In a mopping robot one motor both spins a pad and lifts it. The pad hangs on a sleeve with two helical grooves inside. This part sits on the motor-driven shaft and works in those grooves: one way round it spins the sleeve, the other way it screws it up.

Datum: the shaft's lower end.
- Steel shaft: knurled, 4.7 mm in diameter for 5 mm, then a step to 4.96 mm.
- Grooves: two, 180° apart, 3.8 mm high measured along the axis, climbing 11.5 mm in 120°. They reach from a radius of 5.3 to 8.1 mm. Walls at their ends take the spinning torque.
- The grooves are engaged 3.5 mm above the datum.
- Torque 0.2 N m at 180 rpm, 0.6 N m if the pad jams.
- Greased; some damp. The groove walls are glass-filled PBT.
- 80,000 a year.

Two opposite lugs share the torque and put no side load on the shaft. They are round, because they meet a sloping groove one way and an upright wall the other.

The groove's steepest place sets their size. At a radius of 5.3 mm it climbs at 46°, so its clear width is 3.8 × cos 46° = 2.6 mm, and a 2.5 mm lug just passes. The lugs reach out to 7.7 mm, 0.4 mm short of the groove's floor.

In a jam each lug takes 0.6 / (2 × 0.0065) = 46 N, about 1.5 mm from the hub. That bends it with some 45 MPa, near the yield of moist nylon, so jams have to be cut off quickly. Steady running gives 15 MPa. PA6 is tough and slides well on the greased PBT.

The hub is 10 mm across and 5 mm long, with a 4.62 mm bore pressed on the knurl until the hub is flush with the shaft's lower end. The shaft's step is no exact stop: it enters the bore's 5.2 mm lead-in, and would catch the hub only some 0.3 mm too high. The hub tapers both ways from the lugs' middle, where the mould parts, so no slides are needed.

The model, in FreeCAD:

```python
"""Cam follower. Two lugs on the pad shaft, which run in the sleeve's grooves. z = 0 is the floor under the robot; the shaft's lower end is at z = 36.3."""

import FreeCAD as App
import Part
from FreeCAD import Vector

TIGHT = 0.08
SHAFT_D = 5
KNURL_D = SHAFT_D - 0.3
RAMP_R = 5.3
LUG_Z = 39.8
LUG_D = 2.5


def seat(d, z0, z1, lead=0.3):
    """A straight bore from its mouth at z0 down to z1, with a lead-in."""
    r = d / 2
    bore = Part.makeCylinder(r, z0 - z1, Vector(0, 0, z1))
    mouth = Part.makeCone(r, r + lead, lead, Vector(0, 0, z0 - lead))
    return bore.fuse(mouth).removeSplitter()


FOLLOWER_Z = (LUG_Z - 3.5, LUG_Z + 1.5)

bottom, top = FOLLOWER_Z
lower = Part.makeCone(RAMP_R - 0.35, RAMP_R - 0.3, LUG_Z - bottom, Vector(0, 0, bottom))
upper = Part.makeCone(RAMP_R - 0.3, RAMP_R - 0.35, top - LUG_Z, Vector(0, 0, LUG_Z))
lugs = Part.makeCylinder(LUG_D / 2, 2 * 7.7, Vector(-7.7, 0, LUG_Z), Vector(1, 0, 0))

part = lower.fuse(upper).removeSplitter()
part = part.fuse(lugs).removeSplitter()
part = part.cut(seat(KNURL_D - TIGHT, top, bottom))

result = part.removeSplitter()
Part.show(result)
```
